Inside a vacuum drive a heater hangs still while a hollow shaft turns round its support. The support also leads four bead-insulated wires up to a feedthrough.

Datum: inner face of the heater housing's top; heights go up from there.
- Heater housing: M16x1 thread from 0 to 13 mm, then a lock nut 8 mm high.
- Fixed head: M16x1 thread from 592 to 604 mm, with a like nut on top.
- Turning shaft: bore 18 mm, from 69 to 590 mm.
- A split PTFE guide ring, 14.8 x 17.8 x 6 mm, is to sit at 77 mm.
- Heater: about 1.3 kg, plate up to 500 °C; little heat should climb. A hand may knock it with 10 N.
- Its height needs a few millimetres of setting.
- 20 a year.

It has to be a tube, for the wires, and thin enough for an 18 mm bore. I take 304, 16 mm outside and 11 mm inside, 613 mm long. Stainless conducts poorly: with 450 K over its length, 106 mm² of section lets about 1.3 W climb.

Hung from the top alone it would be too limber. A 10 N knock at the heater moves it 1.2 mm at the shaft's lower end, where the gap is only 1 mm, so it would rub. Hence the groove for the guide ring at 77 mm, close to that end. It is 6.2 mm wide and 14.8 mm across at the root, which leaves 1.9 mm of wall.

A ring of PTFE, as the brief has it, is not safe there. With the foot at 500 °C and 450 K lost evenly over 613 mm, the stem is still at about 440 °C at the ring, and PTFE stands only 260 °C; above that it breaks down and gives off poisonous fumes. Radiation will cool the stem somewhat, but I have no sum that brings it under 260 °C. So I ask the ring's designer for phosphor bronze instead, of the same 14.8 x 17.8 x 6 mm but in two halves. With a single slit it would have to open by 1.2 mm to pass over the tube, and bronze 1.5 mm thick would stay bent open and bind in the shaft. The halves are laid in the groove as it enters the shaft, whose bore then holds them. Warmed by 420 K, the bronze grows 0.13 mm across, and the shaft's bore leaves it 0.2 mm, so it stays free even in a cold shaft.

Both ends carry M16x1 over 24 mm: 13 for the mating thread, 8 for the nut and 3 to spare for setting the height. The thread is cut straight into the tube's own diameter, so the stem passes through the shaft from either end.

CAD program (build123d, mm):

```python
"""Heater stem."""

from build123d import *

CAN_Z = 1553
CAN_H = 128
STEM_NUT_H = 8
GUIDE_ROOT = 14.8  # for a ring of two phosphor bronze halves; PTFE would not stand the heat
GUIDE_W = 6
GUIDE_UP = 8
STEM_D = 16
HUB_Z = 1145
RING_Z = 1020
HEATER_Z, HEATER_H = RING_Z + 17, 42


def turned(profile, on=Plane.XY, mode=Mode.ADD, arc=360):
    """A profile of (diameter, z) revolved about the plane's z; a third figure chamfers that corner."""
    points, outline = [Vector(d / 2, z) for d, z, *_ in profile], []
    for before, corner, after, (_, _, *bevel) in zip(points[-1:] + points, points, points[1:] + points, profile):
        outline += [corner + (other - corner).normalized() * bevel[0] for other in (before, after)] if bevel else [corner]
    with BuildSketch(Plane(on.origin, x_dir=on.x_dir, z_dir=-on.y_dir)) as half:
        Polygon(*outline, align=None)
    revolve(half.sketch, Axis(on.origin, on.z_dir), arc, mode=mode)


STEM_Z = HEATER_Z + HEATER_H - 3
STEM_L = CAN_Z + CAN_H + STEM_NUT_H - STEM_Z

low = HUB_Z + GUIDE_UP - STEM_Z
high = low + GUIDE_W + 0.2
with BuildPart() as stem:  # M16x1 at both ends, each with a jam nut
    turned([(11, 0), (STEM_D, 0, 0.7), (STEM_D, low), (GUIDE_ROOT, low), (GUIDE_ROOT, high), (STEM_D, high), (STEM_D, STEM_L, 0.7), (11, STEM_L)])

result = stem.part
```
